- Cylinder wall for a rolling membrane in the nose of an air regulator.
- Datum: rear end of the outer sleeve; x forward. Sleeve bore 11.2 mm, front end at x = 88.
- A cap closes the front: collar face at x = 88, pilot 9.4 mm across back to x = 81.
- Membrane: 9.5 mm outside. Its sealing bead sits at x = 78.5 to 80.5 and is pushed in from the front. Its fold rolls back as far as x = 64.0.
- Behind it a 10.8 mm slider shoulder comes forward to x = 61.25.
- One 2 mm pin along y, at x = 84.5 and 2.8 mm below the axis, passes through sleeve, barrel and cap.
- Air at 50 kPa, 90 at most.
- 100 a year.

Polypropylene tube of 11 mm outside and 9.5 inside drops into the sleeve with 0.2 mm of play and fits both membrane and pilot, so it only needs cutting and drilling. At 90 kPa the hoop stress is 0.09 × 4.75/0.75 = 0.6 MPa, so pressure doesn't set the wall.

Length is the real choice. The rear end must lie behind the fold at 64.0 and ahead of the slider at 61.25. I put it at 62, which supports the fold with 2 mm to spare and clears the slider by 0.75. The front butts on the cap's collar, making 26 mm. A 0.3 mm countersink there leads the bead in without cutting it. The cross hole is drilled on a mandrel.

The part in CadQuery (millimetres):

```python
"""Piston barrel. It butts on the cap's collar and shares its pin; its mouth leads the membrane's bead in."""

import cadquery as cq

SLEEVE_D = 12
SLEEVE_L = 88
PIN_D = 2
CAP_PIN_X = 84.5
CAP_PIN_Z = -2.8
BARREL_D, BARREL_BORE, BARREL_X, BARREL_LEAD_IN = 11, 9.5, 62, 0.3


def turned(outline):
    """A face to revolve about X, from (x, diameter) corners."""
    return cq.Workplane("XY").polyline([(x, d / 2) for x, d in outline]).close()


CAP_PIN = (
    cq.Workplane("XZ")
    .center(CAP_PIN_X, CAP_PIN_Z)
    .circle(PIN_D / 2)
    .extrude(SLEEVE_D, both=True)
)

result = (
    turned([
        (BARREL_X, BARREL_BORE),
        (BARREL_X, BARREL_D),
        (SLEEVE_L, BARREL_D),
        (SLEEVE_L, BARREL_BORE + 2 * BARREL_LEAD_IN),
        (SLEEVE_L - BARREL_LEAD_IN, BARREL_BORE),
    ])
    .revolve(360, (0, 0, 0), (1, 0, 0))
    .cut(CAP_PIN)
)
```
